When a pool robot is lifted out, the water in its hull must run out through three windows in an upright wall; while its pump runs, up to 2 kPa of suction inside must not draw unfiltered water in there. Design the valve for the outside of that wall. Heights count from the pool floor and widths from the middle window: the windows are 22 mm wide, from 41.5 to 52 mm high, and centred at -25, 0 and 25 mm. The wall is 3 mm thick and has 4 mm holes at height 59 mm, at -27, 0 and 27 mm. A ceiling lies at 65 mm, screw bosses begin 41 mm to either side, and a guard stands 7 mm off the wall. The yearly quantity is 40,000.

Suction from inside and water pressure from inside act in opposite directions, so a plain flap on the outside serves as the valve, with no spring or hinge pin. EPDM withstands chlorine and stays supple.

One sheet covers all three windows. It is 79 mm wide and 25 mm high, and laps them by 3 mm below and 3.5 mm at the ends, yet clears the screw bosses by 1.5 mm. At 1.2 mm thick it still bends easily. Across the windows' 10.5 mm height, 2 kPa stresses it by only about 0.1 MPa, so it isn't drawn through.

It hangs from its upper edge and swings out by about 20° before it meets the guard. Three plugs, moulded on, pull through the wall's holes; their 5.4 mm heads hold behind the 4 mm holes without screws. The piece is pressed in a simple mould, and the soft plugs strip out of it.

The model, in build123d:

```python
"""Drain flap."""

from functools import cache
from build123d import *

WALL = 3.0
DRAIN_TOP = 65.0
DRAIN_WINDOW = (41.5, 52.0)
DRAIN_PLUG_Z = 59.0
DRAIN_PLUGS = (-27, 0, 27)


def turned(points):
    """An (r, z) outline revolved about z."""
    return Solid.revolve(Face(Wire.make_polygon([(r, 0, z) for r, z in points])), 360, Axis.Z)


def rubber_plug(x, y, z, grip):
    """A stem with a barbed head, pulled through a 4 mm hole in a wall that is grip thick."""
    return turned([(0, -0.5), (2, -0.5), (2, grip), (2.7, grip), (2.7, grip + 0.6), (1.4, grip + 3.5), (0, grip + 3.5)]).moved(Pos(x, y, z))


@cache
def make_drain_flap():
    """Hangs by three plugs; suction shuts it and the water inside opens it."""
    with BuildPart() as flap:
        with BuildSketch():
            with Locations((0, (DRAIN_WINDOW[0] - 3 + DRAIN_TOP - 1.5) / 2)):
                RectangleRounded(79, DRAIN_TOP + 1.5 - DRAIN_WINDOW[0], 2)
        extrude(amount=1.2)
        add([rubber_plug(x, -DRAIN_PLUG_Z, 0, WALL + 0.1).moved(Rot(180, 0, 0)) for x in DRAIN_PLUGS])
    return flap.part


result = make_drain_flap()
```
